- Function: close one end of a pallet's deck and keep its two long sides parallel.
- The sides are tubes 100 mm high, with inner faces 1,880 mm apart.
- Heights are measured from the underside of the side tubes. Sheets lie at 115 mm, and nothing may reach them here.
- The first sheet support stands 37.5 mm inward from the part's inner face.
- A lengthwise support rail ends at the middle of the part and brings 1.3 kN down on it.
- The pallet is pulled at one long side only. The part helps to drag the other side along, about 1.3 kN shared by two ends.
- It works among spatter and hot scrap.
- Yearly need: 160.

This crosspiece bends in two directions: downward under the support rail, and sideways when the pallet starts or stops. A square tube is equally stiff in both, so I choose 100 x 100 x 5 mm in S235.

Its height matches the side tubes, so top and bottom are flush and the weld can run round the whole end. The sheets stay 15 mm above it.

The rail's 1.3 kN gives 1,300 x 1,880 / 4 = 0.61 kN m. With a section modulus of 55,000 mm³ that is 11 MPa, and the sag is 0.3 mm. Dragging the far side puts about 0.6 kN m into each corner, or 11 MPa.

The tube is sawn square to 1,880 mm and has no holes. The side tubes close its ends, so scrap and moisture stay out. It is painted with the pallet.

The model, in CadQuery:

```python
"""End tube. z runs along it from one end and y points up; the origin is on its axis, 50 above the underside of the side tubes."""

import cadquery as cq

WIDTH = 2620
LOWER_TRACK_X = 340
PALLET_TUBE = (60, 100, 8, 10)
END_TUBE = (100, 100, 5)
DECK_X = LOWER_TRACK_X + PALLET_TUBE[0] / 2
DECK_W = WIDTH - 2 * DECK_X


def tube(length, w, h, wall, r=None):
    r = r or 2 * wall
    outer = cq.Workplane("XY").rect(w, h).extrude(length).edges("|Z").fillet(r)
    inner = (
        cq.Workplane("XY")
        .rect(w - 2 * wall, h - 2 * wall)
        .extrude(length)
        .edges("|Z")
        .fillet(r - wall)
    )
    return outer.cut(inner)


length = DECK_W

result = tube(length, *END_TUBE)
```
